A spring balancer pulls on a robot's lower arm with up to 61 kN. Design the pin that takes this pull. It stands out from a boss on the cast-iron arm and carries the bearing in the balancer's rod end.

Measure outward from the boss's machined face. The boss has a blind bore of 60 mm, 90 mm deep. The bearing is a sealed spherical roller bearing, 50 x 90 x 28 mm, between 19 and 47 mm; its inner ring is about 60 mm across. The rod end begins at 5 mm, with an 80 mm opening on the arm's side. A cap 60 mm across, with one M12 screw, will hold the bearing on.

The pull varies between 25 and 61 kN as the arm swings, for the robot's whole life. The pin must never work loose. 150 a year.

The pull acts at the bearing's middle, 33 mm from the boss. It bends the pin with 61 x 33 = 2,010 N m. At the 60 mm shank that is 95 MPa, and at the 50 mm journal's shoulder, with a 14 mm lever, 70 MPa. Tempered 42CrMo4 leaves room for the notches and the changing load.

A press fit alone holds it: the shank is ground 0.09 mm over the bore, along 88 mm. Chilled in liquid nitrogen, it shrinks by about 0.12 mm and slides in. A 68 mm collar stops it at the boss's face, and clears the rod end's 80 mm opening by 6 mm.

The M12 thread's core hole, 10.3 mm, is drilled right through the pin as a vent. A solid pin would shut a quarter of a litre of air into the blind bore, and the chilled pin's 0.03 mm of play would let this out too slowly: the pin could warm and grip before its collar seats, or be pushed back out. The cap's screw closes the hole afterwards. Lying on the pin's axis, the hole costs under 1% of the strength in bending, and 2 to 3% of the press fit's grip.

The collar's last 3 mm steps down to 60 mm, so it bears on the inner ring and not on the bearing's seal. The journal ends 0.5 mm short of the bearing's outer face, so the cap clamps the ring. An M12 thread, 26 mm deep, takes its screw.

All steps are round, so it is turned from bar.

The part in build123d (millimetres):

```python
"""Crank pin. Its z runs outward along the pin; the boss's machined face is at z = 267."""

import math
from collections import namedtuple
from functools import cache
from build123d import *

SHRINK = 0.09  # interference of the shank in the boss's bore
THREAD = {3: 0.5, 4: 0.7, 5: 0.8, 6: 1, 8: 1.25, 10: 1.5, 12: 1.75, 16: 2, 20: 2.5, 36: 3}
Bearing = namedtuple("Bearing", "bore outside width")
PIVOT_BEARING = Bearing(50, 90, 28)
BALANCER_Y = 300
PIN_D = 60
CRANK_FACE, CRANK_DEPTH = 267, 90


def outline(points):
    """A sketch through (u, v) or (u, v, corner radius)."""
    turn = sum(a[0] * b[1] - b[0] * a[1] for a, b in zip(points, [*points[1:], points[0]]))
    points = points if turn > 0 else points[::-1]
    spots, bends = [Vector(p[0], p[1]) for p in points], []
    for k, (p, here) in enumerate(zip(points, spots)):
        back, on = spots[k - 1] - here, spots[(k + 1) % len(spots)] - here
        half = math.radians(back.get_angle(on)) / 2 if len(p) > 2 else math.pi / 2
        if half > 1.565:
            bends.append([here])
            continue
        room = min(leg.length * (0.495 if len(points[n % len(points)]) > 2 else 0.98) for leg, n in ((back, k - 1), (on, k + 1)))
        radius = min(p[2], room * math.tan(half))
        back, on = back.normalized(), on.normalized()
        bends.append([here + back * (radius / math.tan(half)), here + (back + on).normalized() * (radius / math.sin(half) - radius), here + on * (radius / math.tan(half))])
    edges = []
    for bend, following in zip(bends, [*bends[1:], bends[0]]):
        edges += [Edge.make_three_point_arc(*bend)] if len(bend) > 1 else []
        edges += [Edge.make_line(bend[-1], following[0])] if (bend[-1] - following[0]).length > 1e-6 else []
    return Face(Wire(edges))


def prism(face, z0, z1, frame=Plane.XY, taper=0):
    """The sketch, extruded from z0 to z1 of the frame; a taper narrows it on the way."""
    with BuildPart() as body:
        extrude(face.moved(Pos(0, 0, z0)), abs(z1 - z0), dir=(0, 0, math.copysign(1, z1 - z0)), taper=taper)
    return frame.location * body.part.solid()


def turned(points, frame=Plane.XY, at=(0, 0)):
    """The (radius, z) outline, revolved about the frame's z."""
    with BuildPart() as body:
        revolve(Plane.XZ.location * outline(points), Axis.Z)
    return frame.location * Pos(*at) * body.part.solid()


def cut(*tools):
    add(list(tools), mode=Mode.SUBTRACT)


Flat = namedtuple("Flat", "what frame face mouth floor")
Slot = namedtuple("Slot", "what frame width length mouth floor")  # round-ended, along the frame's x
Hole = namedtuple("Hole", "what at along d depth tap tap_depth pitch sink ream", defaults=(0, 0, 0, 0, 0))


def drilled(what, frame, mouth, floor, spots, d, **more):
    return [Hole(what, frame.from_local_coords((*p, mouth)), frame.z_dir * math.copysign(1, floor - mouth), d, abs(floor - mouth), **more) for p in spots]


def tapped(what, frame, mouth, floor, spots, m, pitch=None):
    pitch = pitch or THREAD[m]
    under = math.copysign(2 * pitch + 1, floor - mouth)
    return drilled(what, frame, mouth, floor + under, spots, round(m - pitch + 0.01, 1), tap=m, tap_depth=abs(floor - mouth), pitch=pitch)


def hole_tool(h):
    top = [(h.sink / 2, -0.01), (h.sink / 2, 0), (h.d / 2, (h.sink - h.d) / 2)] if h.sink else [(h.d / 2, -0.01)]
    if h.tap:
        top = [(h.tap / 2, -0.01), (h.tap / 2, h.tap_depth), (h.d / 2, h.tap_depth)]
    points = [(0, -0.01), *top, (h.d / 2, h.depth), (0, h.depth + 0.3 * h.d)]
    return Plane(h.at, z_dir=h.along).location * Solid.revolve(Face(Wire.make_polygon([(r, 0, z) for r, z in points])), 360, Axis.Z)


def seat_tool(s):
    if isinstance(s, Flat):
        return prism(s.face, s.floor, s.mouth, s.frame)
    if isinstance(s, Slot):
        return prism(key_outline(s), s.floor, s.mouth, s.frame)
    r, core, lead = s.d / 2, s.core / 2, math.copysign(s.lead, s.floor - s.mouth)
    wall = [(r, s.mouth + lead), (r + s.lead, s.mouth)] if s.lead else [(r, s.mouth)]
    return turned([(core, s.floor), (r, s.floor), *wall, (core, s.mouth)], s.frame, s.at)


def machine(seats=(), holes=()):
    for _, tools in sorted({s.what: (k, [seat_tool(t) for t in seats if t.what == s.what]) for k, s in enumerate(seats)}.values(), key=lambda v: v[0]):
        cut(*tools)
    if holes:
        cut(*map(hole_tool, holes))


Turning = namedtuple("Turning", "start outside inside edge lead fillets mouth", defaults=((), 0.5, 0, (), 0))


def steps(t, inside=False):
    """The (radius, z) line of the outside or the bore, with its edges broken."""
    rows, z, line = t.inside if inside else t.outside, t.start, []
    sign = -1 if inside else 1
    for k, (d, length) in enumerate(rows):
        ends = [d > 0 and (not 0 <= n < len(rows) or sign * (d - rows[n][0]) > 4 * t.edge) for n in (k - 1, k + 1)]
        line += [(d / 2 - sign * t.edge, z), (d / 2, z + t.edge)] if ends[0] else [(d / 2, z)]
        z += length
        line += [(d / 2, z - t.edge), (d / 2 - sign * t.edge, z)] if ends[1] else [(d / 2, z)]
    if t.lead and not inside:
        line[:2] = [(rows[0][0] / 2 - t.lead, t.start), (rows[0][0] / 2, t.start + t.lead / math.tan(math.radians(20)))]
    if t.mouth and inside:
        line[-2:] = [(rows[-1][0] / 2, z - t.mouth), (rows[-1][0] / 2 + t.mouth, z)]
    return line


def turn(t):
    outside = steps(t)
    for z, radius in t.fillets:
        foot = min(p for p in outside if p[1] == z)
        outside[outside.index(foot)] = (*foot, radius)
    inside = steps(t, True) or [(0, outside[0][1]), (0, outside[-1][1])]
    revolve(Plane.XZ.location * outline(outside + inside[::-1]), Axis.Z)


def key_outline(key):
    with BuildSketch() as slot:
        SlotOverall(key.length, key.width)
    return slot.face()


def turned_piece(turning, holes=(), seats=()):
    with BuildPart() as piece:
        turn(turning)
        machine(seats, holes)
    return piece.part


BEARING_Y = BALANCER_Y - PIVOT_BEARING.width / 2
CRANK_PIN_SHAPE = Turning(CRANK_FACE - CRANK_DEPTH + 2, [(PIN_D + SHRINK, CRANK_DEPTH - 2), (PIN_D + 8, BEARING_Y - CRANK_FACE - 3), (PIN_D, 3), (PIVOT_BEARING.bore - 0.02, PIVOT_BEARING.width - 0.5)], edge=1)
CRANK_PIN_END = BEARING_Y + PIVOT_BEARING.width - 0.5
# The thread's core hole goes right through, to let the air out of the blind bore
CRANK_PIN_HOLES = [h._replace(depth=CRANK_PIN_END - CRANK_PIN_SHAPE.start + 1) for h in tapped("cap screw", Plane.XY, CRANK_PIN_END, CRANK_PIN_END - 26, [(0, 0)], 12)]


@cache
def make_crank_pin():
    return turned_piece(CRANK_PIN_SHAPE, CRANK_PIN_HOLES)


result = make_crank_pin()
```
